An oil-filled distribution transformer stands outdoors with a cable cabinet in front of its tank. One part closes the tank and backs the cabinet. Positions are across/up in mm, from mid-width (left positive, seen from the cabinet) and pad level.

- Tank: 1,000 wide, 85 to 1,385 up; 69 kPa plus oil; ribs cross it at 395, 685 and 1,125, each 20 thick upward from there, and one stands upright at −110 on the cabinet's side.
- Cabinet: 1,728 high; post faces at ±605 take M8 at 164 to 1,564 up, every 350, 35 ahead of the oil.
- HV seats, 65 bore: 65/1080, 375/1080, 0/940, 440/940, 135/790, 305/790.
- LV seats, 47.5 bore: −195/840, −275/1000, −355/840, −435/1000.
- M30 glands, 25 across flats, must not turn: 220/960, −38/780.
- M80 fuse necks, flat 36 above centre: 90/1270, 220/1270, 350/1270.
- Pipe bosses, 44 wide: −190/1355, −260/1240, −410/1180; 19 wide: −320/1355, −420/1355.
- Roof, M6: −500/1711, 0/1711, 500/1711.
- Hood, M6 with 6.4 square neck, nuts in cabinet: −400/1560, 0/1560, 400/1560.
- 300 a year.

One 5 mm plate of S235 does both jobs: it holds the oil and carries on past the tank, to 1,210 wide and 1,728 high, as the cabinet's back. It is laser-cut and welds readily to tank, ribs and seats.

Both sides are folded toward the cabinet, 50 mm from the oil face. Each flange has five 9 mm holes, and its outer face meets the cabinet's post.

The web has 26 openings, and some of them are keyed:

- The gland holes have two flats, 25.3 mm apart, so a gland can't turn while its nut is tightened.
- The three fuse holes, 80.5 mm wide, have a flat at the top, so a fuse holder fits only one way up.
- The hood's holes are 6.6 mm squares. They hold the bolts' necks, so the nuts can be tightened from inside the cabinet alone.

The largest field between the ribs is 420 mm high and 605 mm wide. As a plain plate clamped at its edges, with 72 kPa on it at relief pressure, I estimate up to 0.44 × 0.072 × 420² / 5² = 224 MPa. That is only just under the 235 MPa at which S235 yields, and still to be tested.

The part in OpenSCAD (millimetres):

```openscad
// Front plate. The tank's front wall and the cabinet's back.

$fn = 96;

CLEAR_6 = 6.6;
CLEAR_8 = 9;
COUPLING_1 = 44;  // ASME B16.11 class 3000: outside
COUPLING_1_4 = 19;
PLATE_T = 5;
PLATE_W = 1210;
PLATE_FLANGE = 50;
HOOD_BOLTS = [for (y = [-400, 0, 400]) [y, 1560]];
SHEET_T = 2;
ROOF_Z = 1730;
CAB_H = ROOF_Z - SHEET_T;
SIDE_BOLT_X = -35;
SIDE_BOLT_ZS = [for (k = [-2:2]) CAB_H / 2 + 350 * k];
ROOF_BOLT_YS = [-500, 0, 500];
ROOF_BOLT_DOWN = 17;
HV_Y = 220;
WELL_SPOTS = [[155, 1080], [220, 940], [85, 790]];  // a ring round the switch, in which each cable hangs clear of handle and elbows
WELLS = [for (s = [1, -1], spot = WELL_SPOTS) [HV_Y + s * spot[0], spot[1]]];  // H1A to H3A, H1B to H3B
WELL_HOLE = 65;
LV_BUSHINGS = [for (k = [0:3]) [-195 - 80 * k, 840 + 160 * (k % 2)]];  // X0 to X3
LV_HOLE = 47.5;
SWITCH = [HV_Y, 960];
TAP = [-38, 780];
BAYONET_YS = [for (k = [1, 0, -1]) HV_Y + 130 * k];
BAYONET_Z = 1270;
OIL_Z = 1240;  // 65 K warmer than at filling, the oil stands at 1286 and the gas at 66 kPa; swollen by 8% in an overload, at 1318
GAS_Z = 1355;
FILL = [-190, GAS_Z];
LEVEL_GAUGE = [-260, OIL_Z];
THERMOMETER = [-410, 1180];
RELIEF = [-320, GAS_Z];
PRESSURE_GAUGE = [-420, GAS_Z];
GLAND_D = 30;
GLAND_FLATS = 25;
NECK_D = 80;
NECK_FLAT = 36;

BEND_R = PLATE_T;  // inside radius
eps = 0.1;

// The area within one face of the folded sheet, r from the centres of its bends.
module within_bends(r, back) {
    x = -PLATE_T - BEND_R;
    y = PLATE_W / 2 - PLATE_T - BEND_R;
    hull() {
        translate([-back, -y - r]) square([1, 2 * (y + r)]);
        for (s = [-1, 1])
            translate([x, s * y]) circle(r);
    }
}

module folded() {
    difference() {
        within_bends(BEND_R + PLATE_T, PLATE_FLANGE);
        within_bends(BEND_R, PLATE_FLANGE + eps);
    }
}

module at(spots) {
    for (spot = spots)
        translate(spot) children();
}

function boss_hole(coupling) = coupling + 0.2;

// Round with two flats, which keep the gland from turning.
module gland_hole(play = 0.15) {
    intersection() {
        circle(GLAND_D / 2 + play);
        square([2 * GLAND_D, GLAND_FLATS + 2 * play], center = true);
    }
}

// Its flat keeps the fuse pointing down into the oil.
module bayonet_hole(play = 0.25) {
    difference() {
        circle(NECK_D / 2 + play);
        translate([-NECK_D / 2, NECK_FLAT + play]) square(NECK_D);
    }
}

// Seen from the oil side: y to the right, z up.
module holes() {
    at(WELLS) circle(d = WELL_HOLE);
    at(LV_BUSHINGS) circle(d = LV_HOLE);
    at([for (y = ROOF_BOLT_YS) [y, CAB_H - ROOF_BOLT_DOWN]]) circle(d = CLEAR_6);
    at([FILL, LEVEL_GAUGE, THERMOMETER]) circle(d = boss_hole(COUPLING_1));
    at([RELIEF, PRESSURE_GAUGE]) circle(d = boss_hole(COUPLING_1_4));
    at([SWITCH, TAP]) gland_hole();
    at([for (y = BAYONET_YS) [y, BAYONET_Z]]) bayonet_hole();
    at(HOOD_BOLTS) square(CLEAR_6, center = true);
}

difference() {
    linear_extrude(CAB_H) folded();
    translate([-PLATE_T - eps, 0, 0])
        rotate([90, 0, 90])
            linear_extrude(PLATE_T + 2 * eps) holes();
    for (z = SIDE_BOLT_ZS)
        translate([SIDE_BOLT_X, 0, z])
            rotate([90, 0, 0])
                cylinder(d = CLEAR_8, h = PLATE_W + 2 * eps, center = true);
}
```
